Two cables, 6 and 7 mm thick, enter a robot's tilting hand through a rubber bush, and this part presses the bush so that it grips them. The bush is 10 mm thick when free and lies in a seat 32 mm across and 8 mm deep, on a ledge with a 26 mm bore. The seat is in the end of a sleeve 48 mm across, which has three M3 threads on a 40 mm circle. Sleeve and bush tilt together by 115° each way inside a fixed bore of 50 mm. The cables stay within 10 mm of the axis. Yearly need: 1,000, in a space closed by a gasketed cover.

A flat ring screwed to the sleeve's end pushes the bush from 10 mm down to its 8 mm seat. That forces the rubber inward, onto the cables.

The ring is 48 mm across, flush with the sleeve, so it turns in the fixed 50 mm bore with 1 mm to spare all round. Its 26 mm hole matches the ledge below. The bush's outer 3 mm is therefore squeezed evenly from both sides, and the cables pass 3 mm clear of the steel.

Three 3.4 mm holes on the 40 mm circle take the M3 screws. The ring is laser-cut from 2 mm DC01 sheet. It is tumbled, because cables move close to its edge, and then zinc-plated.

The part in FreeCAD (millimetres):

```python
"""Wrist retainer."""

import FreeCAD as App
import Part
from FreeCAD import Vector
import math

CLEAR = {3: 3.4, 4: 4.5, 5: 5.5, 6: 6.6, 8: 9, 10: 11, 12: 13.5}
SLEEVE_5 = (48, 42, 60)
LEDGE_5 = (26, 4)
RETAINER_5_CIRCLE = 40
RETAINER_5_THICK = 2


def polar(r, angle):
    return r * math.cos(math.radians(angle)), r * math.sin(math.radians(angle))


def ring(d, count, start=0):
    return [polar(d / 2, start + 360 * k / count) for k in range(count)]


RETAINER_5_SPOTS = ring(RETAINER_5_CIRCLE, 3)


def disc(r, thick, at=(0, 0)):
    return Part.makeCylinder(r, thick, Vector(*at, 0))


def clearance(size, thick, spots):
    return [disc(CLEAR[size] / 2, thick, spot) for spot in spots]


def wrist_retainer_flat():
    holes = [disc(LEDGE_5[0] / 2, RETAINER_5_THICK), *clearance(3, RETAINER_5_THICK, RETAINER_5_SPOTS)]
    return disc(SLEEVE_5[0] / 2, RETAINER_5_THICK).cut(holes)


result = wrist_retainer_flat()
Part.show(result)
```
